A robot servo shows its state by a three-colour LED on its circuit board. The light has to reach the outside of the case, and this part brings it there.

Measured from the outer face of the case, along the axis of the LED:

- The case plate is 1.3 mm thick, with a 2.6 mm hole (± 0.05) chamfered 0.3 mm on the inside.
- The board's surface lies at 9.0 mm; the LED stands on it.
- Ribs of the case leave a space 6.2 mm across behind the plate.

The part is fitted from inside before the case is closed. It must stay put without glue, must not come out through the hole, and must lie flush outside so that nothing catches on it. Indoor use, 50,000 a year.

A plain window would end 7.7 mm from the board and the LED would look dim, so the part is a light pipe. It runs from the outer face to 7.4 mm, which leaves 1.6 mm over the board for the LED.

Polycarbonate is clear and tough enough to be pressed in. It is injection moulded, parted under the flange and gated at the flange's rim, which keeps the gate mark off both light faces.

The plug in the hole is 2.4 mm across and 1.3 mm long, so it ends flush. Four ribs, 0.4 mm wide, stand 2.69 mm across and crush in the hole; they take up its tolerance where a plain press fit would be loose or split the plate. They start in a lead-in.

A flange, 4.4 x 1 mm, stops on the plate's inside and keeps the part from coming out. Behind it the pipe is 3 mm across and tapers 1° a side for release.

The model, in CadQuery:

```python
"""LED window."""

import math
import cadquery as cq

PLATE = 1.3
DRAFT = 0.5
LEAD_IN = 0.3
CRUSH_PLAY, CRUSH_PRESS, CRUSH_RIB = 0.2, 0.09, 0.4  # a ribbed fit: its body is this much under the hole, its ribs this much over
WINDOW_D = 2.6
WINDOW_FLANGE = (4.4, 1)
WINDOW_TOP = 7.4
FLOAT = 0.1


def crush_ribs(hole_d, count, mouth, end):
    """Narrow ribs that give in a hole and take up its tolerance; they start in a lead-in at Z = mouth."""
    full = mouth + LEAD_IN
    r = (hole_d + CRUSH_PRESS) / 2
    envelope = (
        cq.Workplane("XZ")
        .polyline([
            (0, mouth),
            (r - LEAD_IN * math.tan(math.radians(30)), mouth),
            (r, full),
            (r, end),
            (0, end),
        ])
        .close()
        .revolve(360, (0, 0, 0), (0, 1, 0))
    )
    bars = (
        cq.Workplane("XY", origin=(0, 0, mouth))
        .polarArray(hole_d / 2, 0, 360, count)
        .rect(2 * CRUSH_RIB, CRUSH_RIB)
        .extrude(end - mouth)
    )
    return bars.intersect(envelope)


flange_d, flange_t = WINDOW_FLANGE
body = cq.Workplane("XY").circle((WINDOW_D - CRUSH_PLAY) / 2).extrude(PLATE)
flange = cq.Workplane("XY", origin=(0, 0, PLATE)).circle(flange_d / 2).extrude(flange_t)
light_pipe = (
    cq.Workplane("XY", origin=(0, 0, PLATE + flange_t))
    .circle((WINDOW_D + 0.4) / 2)
    .extrude(WINDOW_TOP - PLATE - flange_t, taper=2 * DRAFT)
)
window = (
    body
    .union(crush_ribs(WINDOW_D, 4, FLOAT, PLATE))
    .union(flange)
    .union(light_pipe)
)

result = window
```
